A padlock with a 4 mm shackle must lock a breaker's rotary handle at OFF, and nowhere else. Design the slide inside the handle that does this. Positions are taken at OFF, from the handle's axis and ahead of the cover's front face.

- Handle: a channel 2.5 mm wide at its mouth and 2.2 mm at its end, 1.45 to 10.65 mm ahead, from 11.6 mm left to 3.5 mm right. The floor is open from the mouth to 1.7 mm left, and again 2 to 3.3 mm right. Beyond 10.3 mm left the cheeks are cut away, from 3.1 mm ahead.
- Cover: a pocket 2.4 mm wide and 1.8 mm deep, reaching 10.85 mm left. A lug, 2.6 mm high, stands 12.3 to 14.2 mm left and 1.3 mm above the centre line. A sealing eye, 3.1 mm high, stands 18 to 21.6 mm left on the centre line. Behind the face, only what lies within 6 mm of the axis can turn, and the crank's 5.4 mm square fills the middle of that, right up to the face.

Fingers pull it out; it must stay where it is left. Someone may force the locked handle with 1 Nm. Yearly need: 300,000.

Pulling the slide out should do two things at once: bolt the handle to the cover and bare the padlock hole. One flat piece, 2 mm thick and moulded in PA6-GF30, can do both.

The travel is 5 mm. It brings the near edge of the 4.4 mm hole to 10.4 mm from the axis, just past the cheeks, and a shackle in the hole then stops the slide going back.

The bolt is 2.9 mm long and enters the cover by 1.5 mm. Pushed in, it lies within the 6 mm radius and turns with the handle. Away from OFF the cover blocks it, so the slide can't come out. If the bolt alone resists 1 Nm, it takes 1000 / 9.35 = 107 N, and bending gives 107 x 1.05 / 1.93 = 58 N/mm². The drawn slide also stands beside the lug, which shares the load.

A finger 0.8 mm thick and 6.1 mm long carries a bump that drops into the floor's openings. The 4.4 mm round head stays 2.9 mm outside the blade, for fingertips.

The part in CadQuery (millimetres):

```python
"""Locking slide. Drawn out, it shoots a bolt into the cover, stands beside the cover's lug and bares a hole for a padlock.

Modelled pushed in, at OFF: X runs to the right from the handle's axis, and Z forward from the breaker's back, so the cover's front face is at Z = 84.
"""

import cadquery as cq

FACE = 84
LOCK_Z = (85.7, 94.4)
BOLT = (-5.8, -2.9)
BOLT_Z = 82.5
DETENT = (-2.8, 3.3)

(z0, z1), (root, end) = LOCK_Z, DETENT
bolt = [(-10, z0), (-9, FACE + 0.3), (BOLT[0], FACE + 0.3), (BOLT[0], BOLT_Z), (BOLT[1], BOLT_Z), (BOLT[1], z0)]
finger = [(end - 1.3, z0), (end - 0.85, z0 - 0.55), (end - 0.45, z0 - 0.55), (end, z0), (end, z0 + 0.8), (root, z0 + 0.8), (root, z0 + 1.9), (3.45, z0 + 1.9)]

plate = (
    cq.Workplane("XZ")
    .polyline([(-10.8, z0), *bolt, *finger, (3.45, z1), (-10.8, z1)])
    .close()
    .moveTo(-7.6, z0 + 5)
    .circle(2.2)  # for a 4 mm shackle
    .extrude(1, both=True)
)
grip = cq.Workplane("XY", origin=(-12.3, 0, z0 + 1.6)).circle(4.4 / 2).extrude(z1 - z0 - 1.6)

result = plate.union(grip)
```
